Hold down a 28 kg lead battery in the side locker of an off-road robot. The battery is 173 mm wide, 330 mm long and 220 mm high, and stands in a tray that locates its foot. Two M8 bolts pass the middle of its long sides, 100 mm either way from the battery's centre, and screw into the tray. The terminals are on the centreline of the width, 125 mm towards each end, and must stay well clear of metal. Across the width, the locker's inner wall is 127 mm from the battery's centre. Bumps may throw the battery upward at 3 g. The company builds 50 machines a year.

At 3 g the battery pushes up with about 820 N, spread over its 173 mm width, while the bolts hold 200 mm apart. The bending moment in the middle is about 23 N m. A flat bar 40 mm wide and 8 mm thick then sees 55 MPa, well within S235.

One bar across the middle is enough, because the tray already stops the battery's foot from sliding. It also keeps 96 mm between the steel and each terminal.

The bar is 230 mm long, so 15 mm of metal lies beyond each bolt's centre and 12 mm of air remains to the locker's wall. It is laser-cut with two 9 mm clearance holes for the M8 bolts. The 8 mm corner radii spare hands when the battery is changed in a tight locker. Powder coating protects it from acid and damp.

The model, in FreeCAD:

```python
"""Battery bar."""

import FreeCAD as App
import Part
from FreeCAD import Vector

TAPPED_T = 8
BATTERY_BOLT_X = 100
CLEARANCE = {3: 3.4, 4: 4.5, 5: 5.5, 6: 7, 8: 9, 10: 11, 12: 13.5, 16: 17.5}

x, y = BATTERY_BOLT_X + 15, 20
bar = Part.makeBox(2 * x, 2 * y, TAPPED_T, Vector(-x, -y, 0))
upright = [e for e in bar.Edges if abs(e.Vertexes[0].Z - e.Vertexes[1].Z) > 1e-6]
bar = bar.makeFillet(8, upright)

holes = [Part.makeCylinder(CLEARANCE[8] / 2, TAPPED_T + 2, Vector(u, 0, -1))
         for u in (-BATTERY_BOLT_X, BATTERY_BOLT_X)]

result = bar.cut(holes)
Part.show(result)
```
